- Hangs a battery pack under the deck of a driverless cart and keeps it from sliding when the cart stops.
- Datum: the deck's underside, midway between two M4 screws that come down through it at x ±73.5, y 0. They can be turned only from above.
- Pack: 120 (x) x 76 (y) x 46 mm, 760 g, its middle at x 0, y 10.5.
- A sponge pad, squeezed to 5.4 mm, lies between pack and deck and pushes down with about 100 N.
- Free space: x up to 91, y from -52 to 59.
- Dry, indoors; the pack is changed now and then.
- 300 a year.

Pad and pack together pull down with 108 N, 54 N at each screw. The leg stands 12 mm inside the screw, and the section through the 5.4 mm hole has 7.4 mm³: 54 x 12 / 7.4 = 88 MPa. DC01 yields from 140, so a 25 mm wide strip of 1.5 mm sheet will do.

The blank is a laser-cut cross. Its long arms fold to a hat that is 52.9 mm deep, which sets how far the pad is squeezed. Its short arms fold up to tabs 16 mm high, before and behind the pack. All four sides leave 0.7 mm of play, so the pack drops in by hand. The pair of tabs is centred 10.5 mm behind the screws' line, where the pack's middle is.

The feet take pressed-in M4 clinch nuts, so nobody has to hold a nut below the deck. Powder coat runs thin over a sharp edge, so a burr left by the laser could cut the pack's sleeve. The cut edges next to the pack are therefore deburred and rounded to about 0.5 mm by hand, on the flat blank before it is folded and coated, and the rounded side is folded inward. The nuts' holes stay as cut, because a clinch nut needs the metal at the hole's edge to grip.

The part in FreeCAD (millimetres):

```python
"""Battery strap. A hat that hangs from two deck screws, with a tab before and behind the pack. Origin: under the deck, between the screws."""

import FreeCAD as App
import Part
from FreeCAD import Vector

SHEET = 1.5  # every bend's inner radius is the sheet's thickness
CLINCH = {3: (4.2, 6.3, 1.5), 4: (5.4, 7.9, 2)}  # self-clinching nuts: hole, body, height
MIDDLE_Y = 1.5
STRAP_SPAN = 147
PACK, PACK_Y = (120, 76, 46), 12  # 5S2P of 21700 cells
PAD_SQUEEZED = 5.4
STRAP_W, STRAP_END, STRAP_TAB, PACK_PLAY = 25, 7, 16, 0.7
STRAP_H = PAD_SQUEEZED + PACK[2] + SHEET


def side(points, radius, offset):
    """Edges of one side of a sheet with square bends, and the side's two ends."""
    up = Vector(0, 0, 1)
    first = start = points[0] + up.cross((points[1] - points[0]).normalize()) * offset
    edges = []
    for a, b, c in zip(points, points[1:], points[2:]):
        d, e = (b - a).normalize(), (c - b).normalize()
        centre = b + (e - d) * radius
        p = b - d * radius + up.cross(d) * offset
        q = b + e * radius + up.cross(e) * offset
        middle = centre + (d - e).normalize() * (p - centre).Length
        edges += [Part.LineSegment(start, p).toShape(), Part.Arc(p, middle, q).toShape()]
        start = q
    last = points[-1] + up.cross((points[-1] - points[-2]).normalize()) * offset
    edges.append(Part.LineSegment(start, last).toShape())
    return edges, first, last


def folded(corners, t):
    """Section of a bent sheet, by the corners of its middle line."""
    points = [Vector(x, y, 0) for x, y in corners]
    left, left_first, left_last = side(points, 1.5 * t, t / 2)
    right, right_first, right_last = side(points, 1.5 * t, -t / 2)
    ends = [Part.makeLine(left_last, right_last), Part.makeLine(right_first, left_first)]
    return Part.Face(Part.Wire(left + ends[:1] + right[::-1] + ends[1:]))


def channel(w, h, t):
    """Section of a channel that is open upward, its back on y = 0."""
    x = (w - t) / 2
    return folded([(-x, h), (-x, t / 2), (x, t / 2), (x, h)], t)


x, low, foot = PACK[0] / 2 + PACK_PLAY + SHEET / 2, SHEET / 2 - STRAP_H, STRAP_SPAN / 2 + STRAP_END
hat = [(-foot, -SHEET / 2), (-x, -SHEET / 2), (-x, low), (x, low), (x, -SHEET / 2), (foot, -SHEET / 2)]
# Before folding and coating, the cut edges next to the pack are deburred and rounded to 0.5; the nuts' holes stay sharp.
section = folded(hat, SHEET)
section.Placement = App.Placement(Vector(0, -STRAP_W / 2, 0), App.Rotation(Vector(1, 0, 0), 90))
strap = section.extrude(Vector(0, STRAP_W, 0))

tabs = channel(PACK[1] + 2 * (PACK_PLAY + SHEET), STRAP_TAB, SHEET)
# x of the section along y, y of the section along z
tabs.Placement = App.Placement(
    Vector(-STRAP_W / 2, PACK_Y - MIDDLE_Y, -STRAP_H), App.Rotation(Vector(1, 1, 1), 120)
)
strap = strap.fuse(tabs.extrude(Vector(STRAP_W, 0, 0))).removeSplitter()

for hole_x in (-STRAP_SPAN / 2, STRAP_SPAN / 2):
    strap = strap.cut(Part.makeCylinder(CLINCH[4][0] / 2, SHEET, Vector(hole_x, 0, -SHEET)))

result = strap
Part.show(result)
```
